This is the floor of an outdoor sensor head carrying 2 kg, two a year; a tilt drive can jerk it with 11 Nm about y. Positions are in mm from its centre. A plastic shell of 176 × 112 stands on it, held from below by 2.9 mm tapping screws at (±81, ±32), (±65, ±49) and (0, ±49). Underneath lies a flat bracket, over x −21.5 to 49.5 and y −22 to 46, whose M3 screws come up at (−5.5, −3/27) and (34.5, −3/27). On top stand four units with M3 threads 12 mm either side of their centres along x: a camera at (−43, 12), a thermal camera at (52, −25), a switch at (58, 4), and a gas sensor at (−50, −32) that needs air from below.

Every interface lies on a flat face, so a laser-cut plate does the whole job. A new hole pattern then costs only a new cutting file, countersinking and the tapping of the bracket's four M3 holes. I use 4 mm 6061-T6, with the shell's outline and 2 mm corners.

The thickness comes from the bracket's screws, which thread straight into the plate. Their two rows are 40 mm apart, so an 11 Nm jerk pulls 11 / 0.040 / 2 = 138 N on each, and 4 mm gives an M3 screw eight turns.

The units are screwed on from below. One of the switch's screws, at (46, 4), lies over the bracket, so all eight holes are countersunk and the underside stays flat. The shell's ten screws pass through 3.4 mm holes near the edge. A 7 mm hole under the gas sensor lets air in. The plate is anodised grey.

The model, in CadQuery:

```python
"""Head base. The zoom camera looks toward -x."""

import cadquery as cq

HEAD_X = -4.5
TILT_SCREWS = [(x, s * 15) for x in (-10, 30) for s in (-1, 1)]
HEAD, HEAD_BASE = (176, 112, 79), 4
HEAD_SCREWS = [(x, s * y) for x, y in ((-81, 32), (-65, 49), (0, 49), (65, 49), (81, 32)) for s in (-1, 1)]
LENS_Y = 12
CAMERA_AT, THERMAL_AT, SNIFFER_AT, HEAD_SWITCH_AT = (-43, LENS_Y), (52, -25), (-50, -32), (58, 4)
UNIT_SCREWS = [(-12, 0), (12, 0)]
CLEAR = {2: 2.4, 2.5: 2.9, 3: 3.4, 4: 4.5, 5: 5.5, 6: 6.6, 8: 9}
SUNK_HEAD = 2.24


def shifted(points, x=0, y=0):
    return [(px + x, py + y) for px, py in points]


HEAD_UNITS = [p for at in (CAMERA_AT, THERMAL_AT, SNIFFER_AT, HEAD_SWITCH_AT) for p in shifted(UNIT_SCREWS, *at)]

base = (
    cq.Workplane("XY")
    .box(*HEAD[:2], HEAD_BASE, centered=(True, True, False))
    .edges("|Z")
    .fillet(2)
)
base = (
    base.faces(">Z")
    .workplane(origin=(0, 0, 0))
    .pushPoints(HEAD_SCREWS)
    .hole(CLEAR[3])
    .pushPoints(shifted(TILT_SCREWS, -HEAD_X, LENS_Y))
    .hole(3)
    .pushPoints([SNIFFER_AT])
    .hole(7)
)
# seen from below, y runs the other way
base = (
    base.faces("<Z")
    .workplane(origin=(0, 0, 0))
    .pushPoints([(x, -y) for x, y in HEAD_UNITS])
    .cskHole(CLEAR[3], SUNK_HEAD * 3, 90)
)

result = base
```
